Two servo motors drive a robot's wrist through gears in an oil-filled room in the elbow, and one part must close that room and hold both motors at the right distance from the gears. Seen from the gears' side, and from their common axis, the motors' axes lie 90 mm away at 43° and 68 mm away at 194°; each motor has a 110 mm spigot 5 mm long, four M8 holes on a 145 mm circle in a 14 mm flange, and a pinion, of 72 and 62 mm across, that goes in with it. The aluminium housing's flat face surrounds an opening of 61 mm radius on the axis, 39 round the first motor and 34 round the second, each motor weighs 7.5 kg and gives up to 22 N m, oil must be filled and its level seen from outside, and 300 are needed a year.

The distance between motor and gear sets the backlash, so both 110.1 mm seats and both dowel holes are cut in one set-up. One hole takes a round dowel and the other a diamond pin, which places the plate without forcing it.

The blank is laser-cut from 20 mm 6061-T6. That thickness gives an M8x30 motor screw 16 mm of thread, twice its diameter, behind the 14 mm flange. Each seat is 7 mm deep, with a chamfer at its mouth for an O-ring, and opens into a hole 4 mm wider than the pinion, so that motor and pinion come out together.

Five counterbored screws hold the plate. Two of the second motor's screws run on through it into the housing and close the lower edge, where its flange leaves no room for others. The face has no room for an O-ring, so flange sealant closes it against the housing. One screw hole of each motor opens into the oil, and thread locker seals it. Two M10x1 ports serve as filler, 57 mm above the axis, and as oil level, 28 below.

CAD program (CadQuery, mm):

```python
"""Motor plate. The gears' common axis is the origin, z = 0 lies on the housing, and y points down."""

import math
import cadquery as cq


def at_angle(radius, angle):
    return radius * math.cos(math.radians(angle)), radius * math.sin(math.radians(angle))


def bolt_circle(d, count, start=0):
    return tuple(at_angle(d / 2, start + 360 * k / count) for k in range(count))


def shifted(points, by):
    return tuple((x + by[0], y + by[1]) for x, y in points)


def flipped(points):
    """A hole pattern as the mating face sees it."""
    return tuple((x, -y) for x, y in points)


CORNER_GLAND = 1.4  # a chamfer of so many cords squeezes an O-ring by 18% and is 80% full
CLEAR = {3: 3.4, 4: 4.5, 5: 5.5, 6: 6.6, 8: 9, 10: 11, 12: 13.5, 16: 17.5, 20: 22}


def easy(d):
    """A milled seat that a bought unit's spigot slides into."""
    return round(d + (0.2 if d > 200 else 0.1), 1)


class Motor:
    def __init__(self, spigot, screw, circle):
        self.spigot = spigot
        self.screw = screw
        self.circle = circle

    @property
    def holes(self):
        return bolt_circle(self.circle, 4, 45)


class Cord:
    """An O-ring."""

    def __init__(self, bore, cord):
        self.bore = bore
        self.cord = cord

    @property
    def lead(self):
        return CORNER_GLAND * self.cord


class Spur:
    def __init__(self, module, teeth):
        self.module = module
        self.teeth = teeth

    @property
    def tip(self):
        return self.module * (self.teeth + 2)


def centres(a, b):
    return a.module * (a.teeth + b.teeth) / 2


WRIST_MOTOR = Motor(110, 8, 145)
SPIGOT = 5
WRIST_MOTOR_CORD = Cord(109.5, 2)
MOTOR_PLATE = 20
MOTOR_PLATE_HEADS = 12
MOTOR_PLATE_OUTLINE = ((-133, -84), (-133, 60), (0, 128), (133, 128), (133, -84))
MOTOR_PLATE_HOLES = ((-76, 62), (-20, 76), (102, -22), (102, -64), (62, -64))  # across and up from the gears' common axis, seen from their side
MOTOR_PLATE_PORTS = ((28, -28), (-12, 57))
MOTOR_PLATE_DOWELS = ((-48, 66), (82, -43))
TILT_PINION, TILT_GEAR = Spur(2, 34), Spur(2, 56)
SWIVEL_PINION, SWIVEL_GEAR = Spur(2, 29), Spur(2, 39)  # up to 14.7 m/s, so this room holds oil
TILT_MOTOR_ANGLE, SWIVEL_MOTOR_ANGLE = 43, 194
TILT_MOTOR_AT = at_angle(centres(TILT_PINION, TILT_GEAR), TILT_MOTOR_ANGLE)
SWIVEL_MOTOR_AT = at_angle(centres(SWIVEL_PINION, SWIVEL_GEAR), SWIVEL_MOTOR_ANGLE)
MOTOR_SCREWS = shifted(WRIST_MOTOR.holes, TILT_MOTOR_AT) + shifted(WRIST_MOTOR.holes[:2], SWIVEL_MOTOR_AT)
THROUGH_SCREWS = shifted(WRIST_MOTOR.holes[2:], SWIVEL_MOTOR_AT)  # they go on into the housing, and close the plate's lower edge


plate = (
    cq.Workplane("XY")
    .polyline(flipped(MOTOR_PLATE_OUTLINE))
    .close()
    .extrude(MOTOR_PLATE)
    .edges("|Z")
    .fillet(14)
    .faces(">Z")
    .workplane(origin=(0, 0, MOTOR_PLATE))
)
for at, pinion in zip(flipped([TILT_MOTOR_AT, SWIVEL_MOTOR_AT]), (TILT_PINION, SWIVEL_PINION)):
    plate = plate.pushPoints([at]).cboreHole(pinion.tip + 4, easy(WRIST_MOTOR.spigot), SPIGOT + 2)

# the mouths of the two spigot seats
plate = plate.faces(">Z").edges(cq.selectors.RadiusNthSelector(-1)).chamfer(WRIST_MOTOR_CORD.lead)

plate = (
    plate.faces(">Z")
    .workplane(origin=(0, 0, MOTOR_PLATE))
    .pushPoints(flipped(MOTOR_SCREWS))
    .hole(WRIST_MOTOR.screw)
    .pushPoints(flipped(THROUGH_SCREWS))
    .hole(CLEAR[WRIST_MOTOR.screw])
    .pushPoints(flipped(MOTOR_PLATE_DOWELS))
    .hole(8)
    .pushPoints(flipped(MOTOR_PLATE_HOLES))
    .cboreHole(CLEAR[8], 15, MOTOR_PLATE - MOTOR_PLATE_HEADS)
    .pushPoints(flipped(MOTOR_PLATE_PORTS))
    .hole(10)
)

result = plate
```
